Shutter of a drone's grain spreader: it must open and close three windows by turning 60 degrees. Datum: the windows' common axis and the nylon floor it lies on.
- Windows: radius 25 to 60.5 mm, 54 degrees wide, 120 degrees apart.
- A fixed boss, 22 mm in diameter, stands in the middle of the floor.
- A grain sleeve, 121 mm inside and 125.2 outside, ends 3.5 mm above the floor. Grain down to 0.5 mm must not get past it.
- A servo pinion drives the part: 22 teeth, module 2, axis 89 mm away, teeth from height 0.7 to 8.7. It stands midway between two of the floor's windows, and the part turns anticlockwise, seen from above, to open. Its largest tooth force is 114 N.
- The surrounding wall is at radius 78.
- Grain presses with 51 N. No grease, because dust would stick to it.
- 3,000 a year.

It has to slide dry on nylon under grain, so I mould it in acetal. The plate is 3.2 mm thick, which leaves 0.3 mm under the sleeve, too little for a 0.5 mm grain. Its three windows match those of the floor. The solid parts between them are 66 degrees wide and overlap each window by 6 degrees when shut.

The pinion's distance sets the gear: 89 - 22 = 67 mm of pitch radius, or 67 teeth to the full circle. A turn of 60 degrees uses 11 of them, so I form only 16, with spares at both ends. They rise to 8 mm on a rim that runs just outside the sleeve. Over 7.3 mm of shared width, 114 N gives a root stress near 19 MPa, low for acetal.

The 22.3 mm bore turns directly on the boss. A two-plate mould makes it all.

CAD program (CadQuery, mm):

```python
"""Gate. Slides on the deck round its boss, driven by the toothed arc on its rim; the 0.3 mm over it passes no grain."""

import math
import cadquery as cq

WINDOW_RADII = (25, 60.5)
WINDOW_ARC = 54
GATE_PLATE = 3.2
GEAR_MODULE = 2
GATE_TEETH = 67
GEAR_WIDTH = 8
BOTH = (1, -1)


def polar(radius, angle):
    return (radius * math.cos(math.radians(angle)), radius * math.sin(math.radians(angle)))


def sector(inner, outer, start, arc, bottom, top):
    """A piece of a ring, anticlockwise from the angle start."""
    middle, end = start + arc / 2, start + arc
    return (
        cq.Workplane("XY", origin=(0, 0, bottom))
        .moveTo(*polar(inner, start))
        .lineTo(*polar(outer, start))
        .threePointArc(polar(outer, middle), polar(outer, end))
        .lineTo(*polar(inner, end))
        .threePointArc(polar(inner, middle), polar(inner, start))
        .close()
        .extrude(top - bottom)
    )


def gear_teeth(teeth, numbers, first, width):
    """Involute teeth of 20 degrees, with backlash; tooth 0 points along the angle first."""
    pitch = GEAR_MODULE * teeth / 2
    base, root = pitch * math.cos(math.radians(20)), pitch - 1.25 * GEAR_MODULE

    def unrolled(radius):
        pressure = math.acos(min(base / radius, 1))
        return math.degrees(math.tan(pressure) - pressure)

    half = 90 / teeth - math.degrees(0.08 / pitch) + unrolled(pitch)
    left, right = [
        [polar(r, side * (half - unrolled(r))) for r in (max(base, root), pitch, pitch + GEAR_MODULE)]
        for side in BOTH
    ]
    tooth = (
        cq.Workplane("XY")
        .moveTo(*left[0])
        .threePointArc(left[1], left[2])
        .lineTo(*right[2])
        .threePointArc(right[1], right[0])
        .lineTo(*polar(root - 1, -half))
        .lineTo(*polar(root - 1, half))
        .close()
        .extrude(width)
    )
    return [tooth.rotate((0, 0, 0), (0, 0, 1), first + 360 * k / teeth) for k in numbers]


root, step = GEAR_MODULE * (GATE_TEETH - 2.5) / 2, 360 / GATE_TEETH

gate = cq.Workplane("XY").circle(root).extrude(GATE_PLATE)
gate = gate.union(sector(root - 1.5, root, -14 * step, 17 * step, GATE_PLATE, GEAR_WIDTH))
for tooth in gear_teeth(GATE_TEETH, range(-13, 3), 0, GEAR_WIDTH):
    gate = gate.union(tooth)

inner, outer = WINDOW_RADII
for k in range(3):
    gate = gate.cut(sector(inner, outer, 120 * k - WINDOW_ARC / 2, WINDOW_ARC, 0, GATE_PLATE))

gate = gate.cut(cq.Workplane("XY").circle(22.3 / 2).extrude(GATE_PLATE))

result = gate
```
